Five joints of a toy robot, at its waist and shoulders, are each driven by this last gear of a reduction; 500,000 are needed a year. On its axis, with z = 0 at the gearbox's parting plane, it drives a 4 mm square steel bar that passes through, and it turns in bores of 7.65 mm at z = ±9 that widen slightly inward to end faces at z = −2.95 and 1.95. A 10-tooth pinion of module 0.6, shifted +0.3, drives it from 13.2 mm away between z = −3.0 and 2.2, and a wheel on that pinion leaves only a radius of 5.3 mm free above z = 2.2; in some joints a 15-tooth sensor pinion, shifted +0.3, meshes at 14.7 mm from z = −1.6 to 1.8, and the joint turns to and fro at up to 16 rpm with 0.33 N m when forced.

The two centre distances settle the teeth: 34 of module 0.6, shifted by −0.3 to suit the pinions. At 0.33 N m a tooth takes 330 / 10.2 = 32 N. I use nearly all the height between the end faces, 4.6 mm, which gives 32 / (4.6 × 0.6 × 0.3) = 39 MPa. Acetal carries that, and in grease it runs well enough against the other acetal gears.

The journal is part of the wheel, so no separate bush adds runout. It is 17.8 mm long and tapers from 7.6 mm in the middle to 7.4 mm at its ends, so that it draws both ways from the mould.

The square bore measures 3.92 mm over its middle 5.6 mm and opens gently beyond. The flats carry the torque; the slight grip only keeps the bar from sliding out during assembly. A lead-in at the upper end guides the bar.

Between rim and hub a 1.2 mm web replaces solid plastic, which would sink and pull the teeth out of round.

The part in CadQuery (millimetres):

```python
"""Output wheel."""

import math
import cadquery as cq

CORE_DRAFT = 0.55


def tan(degrees):
    return math.tan(math.radians(degrees))


def polar(r, degrees):
    return r * math.cos(math.radians(degrees)), r * math.sin(math.radians(degrees))


OUTPUT = (0.6, 34, -0.3)  # module, count, shift
THINNED = 0.07  # off each gear tooth, for backlash
SHAFT = 4
SHAFT_GRIP = 0.08
SLEEVE_D = 7.6
BOX_HALF = 9.0
OUTPUT_Z = (-2.8, -1.6, 1.8)  # underside, top of the web, top of the rim


def pitch_r(teeth):
    module, count, _ = teeth
    return module * count / 2


def toothed(teeth, z):
    """The outline of an involute gear, 20 degrees, with a tooth on +x."""
    module, count, shift = teeth
    pitch = pitch_r(teeth)
    base, root = pitch * math.cos(math.radians(20)), pitch - module * (1.25 - shift)
    tip = pitch + module * (shift + (0.8 if count < 17 else 1))

    def half_angle(r):
        pressure = math.acos(min(base / r, 1))
        thick = module * (math.pi / 2 + 2 * shift * tan(20)) - THINNED
        return math.degrees(thick / (2 * pitch) + tan(20) - math.radians(20) - math.tan(pressure) + pressure)

    low = max(base, root)
    radii = [root, low + 0.4 * (tip - low), tip]
    gear = cq.Workplane("XY", origin=(0, 0, z))
    for k in range(count):
        rising, falling = ([polar(r, 360 * k / count + hand * half_angle(r)) for r in radii] for hand in (-1, 1))
        gear = gear.lineTo(*rising[0]) if k else gear.moveTo(*rising[0])
        gear = (gear.threePointArc(rising[1], rising[2])
                .lineTo(*falling[2])
                .threePointArc(falling[1], falling[0]))
    return gear.close()


def square_bore(low, high):
    """The seat of the square shaft. It grips about z = 0, is drafted from there, and has a lead-in at its upper end."""
    side, relief = SHAFT - SHAFT_GRIP, tan(CORE_DRAFT)
    low_side = side + 2 * relief * (-2.8 - low)
    high_side = side + 2 * relief * (high - 3.2)
    return (cq.Workplane("XY", origin=(0, 0, low)).rect(low_side, low_side)
            .workplane(offset=-2.8 - low).rect(side, side)
            .workplane(offset=5.6).rect(side, side)
            .workplane(offset=high - 0.4 - 2.8).rect(high_side, high_side)
            .workplane(offset=0.41).rect(side + 0.6, side + 0.6)
            .loft(ruled=True))


def sleeve():
    """The journal that runs in both halves of a gearbox."""
    end = BOX_HALF - 0.1
    return (cq.Workplane("XZ")
            .polyline([(0, -end), (SLEEVE_D / 2 - 0.1, -end), (SLEEVE_D / 2, 0), (SLEEVE_D / 2 - 0.1, end), (0, end)])
            .close()
            .revolve(360, (0, 0), (0, 1)))


def recess(teeth):
    """The drafted ring of space between the hub and the rim, above the web."""
    _, web, top = OUTPUT_Z
    hub, rim = (SLEEVE_D + 1.4) / 2, pitch_r(teeth) - 2.5
    draft = (top + 1 - web) * tan(1)
    return (cq.Workplane("XZ")
            .polyline([(hub, web), (rim, web), (rim + draft, top + 1), (hub - draft, top + 1)])
            .close()
            .revolve(360, (0, 0), (0, 1)))


def shaft_wheel(teeth, face):
    """A rim on a web, in one with its journal."""
    return (toothed(teeth, OUTPUT_Z[0]).extrude(face)
            .cut(recess(teeth))
            .union(sleeve())
            .cut(square_bore(-BOX_HALF, BOX_HALF - 0.1)))


result = shaft_wheel(OUTPUT, OUTPUT_Z[2] - OUTPUT_Z[0])
```
